- Needed: the bottom plate that closes a small desktop device and carries its four feet. 500 a year, for dry rooms.
- Origin: centre of the plate's underside, z up into the device. The underside lies 0.5 mm above the table.
- Housing: an opening of 67.4 × 64.4 mm with R6.2 corners. The plate stops against ledges at z 2.6.
- Fixing points: bosses for 3 mm countersunk self-tapping screws, heads 6 mm across, at (±19.8, ±27.7).
- Feet: self-adhesive rubber discs, 8 mm across and 1.5 mm thick, at (±28, ±26.5). They alone touch the table.
- Inside, a moving cable and its guide need the space above z 1.9, within 22 mm of the centre. Four pan-head screws, 4.2 mm across, reach down to z 1.6 at (-22.8, -3.6), (-20, 15.6), (20.3, -12.3) and (12.4, 28.3).
- Load: 50 N from above, shared by the feet.

The plate must be thick where screws and feet bear, and thin where the cable and screw heads need room. Printed PA12 allows both thicknesses in one piece, and at 500 a year needs no mould.

It measures 66.8 × 63.8 mm, 0.3 mm smaller than the opening on each side. The rim and the 11 mm pads at screws and feet are 2.6 mm thick, so they reach the ledges. The rest is 1.6 mm, which keeps clear of the cable.

The pan heads would just touch that inner face, so each gets a relief 5.6 mm across and 0.5 mm deep.

The feet sit in recesses 8.4 mm across and 1 mm deep. They stand out 0.5 mm, and the recess edge keeps them from creeping sideways. The countersinks are sunk 0.5 mm, so that no screw head scratches the table. The plate is printed flat with these upward.

The model, in FreeCAD:

```python
"""Base cover. The underside is at z = 0, and z points up into the device."""

import FreeCAD as App
import Part
from FreeCAD import Vector

PLAY = 0.3
BASE_W = 71
BASE_D = 68
BASE_R = 8
BASE_WALL = 1.8
FOOT_D, FOOT_H, BASE_LIFT = 8, 1.5, 0.5  # the underside lies BASE_LIFT above the table
FEET = [(x, y) for x in (-28, 28) for y in (-26.5, 26.5)]
COVER_T = 1.6
COVER_PAD_T = 2.6
COVER_SINK = 0.5
COVER_SCREWS = [(x, y) for x in (-19.8, 19.8) for y in (-27.7, 27.7)]
POWER_SCREWS = [(-22.8, -3.6), (-20, 15.6), (20.3, -12.3), (12.4, 28.3)]


def rounded_plate(w, d, r, z, height):
    """A plate centred on the z axis, with its upright edges rounded."""
    plate = Part.makeBox(w, d, height, Vector(-w / 2, -d / 2, z))
    return plate.makeFillet(r, [e for e in plate.Edges if e.BoundBox.ZLength > height / 2])


def rod(d, z0, z1, x, y):
    """A cylinder along z at x, y."""
    return Part.makeCylinder(d / 2, z1 - z0, Vector(x, y, z0))


def countersink(d, head, depth, sunk, x, y):
    """A hole up from the underside, for a 90 degree head that lies `sunk` above it."""
    cone_h = (head - d) / 2
    cone = Part.makeCone(head / 2, d / 2, cone_h, Vector(x, y, sunk))
    hole = rod(d, sunk + cone_h, sunk + depth, x, y)
    return rod(head, 0, sunk, x, y).multiFuse([cone, hole])


w, d, r = (size - 2 * (BASE_WALL + PLAY) for size in (BASE_W, BASE_D, 2 * BASE_R))
cover = rounded_plate(w, d, r / 2, 0, COVER_PAD_T)
cover = cover.makeChamfer(PLAY, [e for e in cover.Edges if e.BoundBox.ZLength < 0.01])

# thinned inside a rim, with a pad at each screw and each foot
recess = rounded_plate(w - 3, d - 3, r / 2 - 1.5, COVER_T, COVER_PAD_T)
for x, y in COVER_SCREWS + FEET:
    recess = recess.cut(rod(FOOT_D + 3, COVER_T - 1, COVER_T + COVER_PAD_T + 1, x, y))
cover = cover.cut(recess)

for x, y in POWER_SCREWS:
    cover = cover.cut(rod(5.6, COVER_T - 0.5, COVER_PAD_T, x, y))
for x, y in FEET:
    cover = cover.cut(rod(FOOT_D + 0.4, 0, FOOT_H - BASE_LIFT, x, y))
for x, y in COVER_SCREWS:
    cover = cover.cut(countersink(3.4, 6, COVER_PAD_T, COVER_SINK, x, y))

result = cover.removeSplitter()
Part.show(result)
```
